This is a stiffener for the lower half of a folded connecting rod in a micro rotor head. One lies on each side of the rod's 0.02 mm film, and each head has two rods: 80 pieces a year.

Measure x from the upright fold and z from the lower disc's mid-plane. The film is folded by 48° on a 0.1 mm inside radius, from z = 0.35 to 1.35, and its curve ends at x = 0.05. The disc's seat is centred on x = 1.135. It is 1.0 mm wide and 0.235 mm thick, with its top at z = 0.118 and a mortise of 0.65 × 0.265 mm through it. The finished rod is 0.235 mm thick.

Beside the seat the disc tilts by 11.4° about a line 0.45 mm inboard of the rod, and must not touch it. The rod's outward pull is 0.06 N, and the joint in the seat can be reached only from below.

The rod must stay flat everywhere but at its fold, so the stiffener covers the film from x = 0.12 outward. That leaves 0.07 mm of straight film beside the curve, and the fold can form freely.

Its panel is 1.0 mm high, matching the fold. Over the seat it drops to a foot 1.0 mm wide, which rests on the seat's full width and sets the height. Between fold and foot the lower edge stays at z = 0.35, or 0.23 mm above the disc. The tilting disc rises there by about 0.11 mm, so it passes clear.

A tenon 0.55 mm wide goes through the mortise and stands 0.2 mm out below, where glue can grip it. Its end is chamfered by 0.08 mm for entry. Phenolic laminate of 0.095 mm on each side of the film gives the 0.235 mm rod, glue lines included. The part is laser cut.

CAD program (CadQuery, mm):

```python
"""Rod lower face, drawn lying flat: the height z above the disc's mid-plane runs along Y here, and the thickness along Z."""

from math import radians, tan
import cadquery as cq

FACE = 0.095
FILM = 0.0203
BOND = 0.0125  # epoxy sheet adhesive, tacked to each face and cut with it, so that none lies on a flexure
STACK = 2 * (FACE + BOND) + FILM
PHASE = 42  # by which the flybar runs ahead of the blades
SEAT_WIDTH = 1.0
ROD_R = 2.55  # from the shaft's axis to a rod's film
TENON_WIDTH = 0.55
TENON_PROUD = 0.2
TENON_LEAD_IN = 0.08
KNEE_ANGLE = 90 - PHASE
KNEE_X = ROD_R * tan(radians(KNEE_ANGLE / 2))
KNEE_GAP = 0.12  # bare film on each side of the middle fold
LOWER_LENGTH = KNEE_X + SEAT_WIDTH / 2
PANEL_FOOT, PANEL_TOP = 0.35, 1.35


def tenon_corners(shoulder, way):
    """A tenon that runs from a shoulder at that height through a seat, upward (1) or downward (-1)."""
    end = shoulder + way * (STACK + TENON_PROUD)
    side = [(TENON_WIDTH / 2, shoulder), (TENON_WIDTH / 2, end - way * TENON_LEAD_IN), (TENON_WIDTH / 2 - TENON_LEAD_IN, end)]
    return [*[(KNEE_X + way * x, z) for x, z in side], *[(KNEE_X - way * x, z) for x, z in reversed(side)]]


def lower_panel_corners(start):
    heel, shoulder = LOWER_LENGTH - SEAT_WIDTH, STACK / 2
    return [(start, PANEL_FOOT), (heel, PANEL_FOOT), (heel, shoulder), *tenon_corners(shoulder, -1), (LOWER_LENGTH, shoulder),
            (LOWER_LENGTH, PANEL_TOP), (start, PANEL_TOP)]


corners = lower_panel_corners(KNEE_GAP)

result = cq.Workplane("XY").polyline(corners).close().extrude(FACE)
```
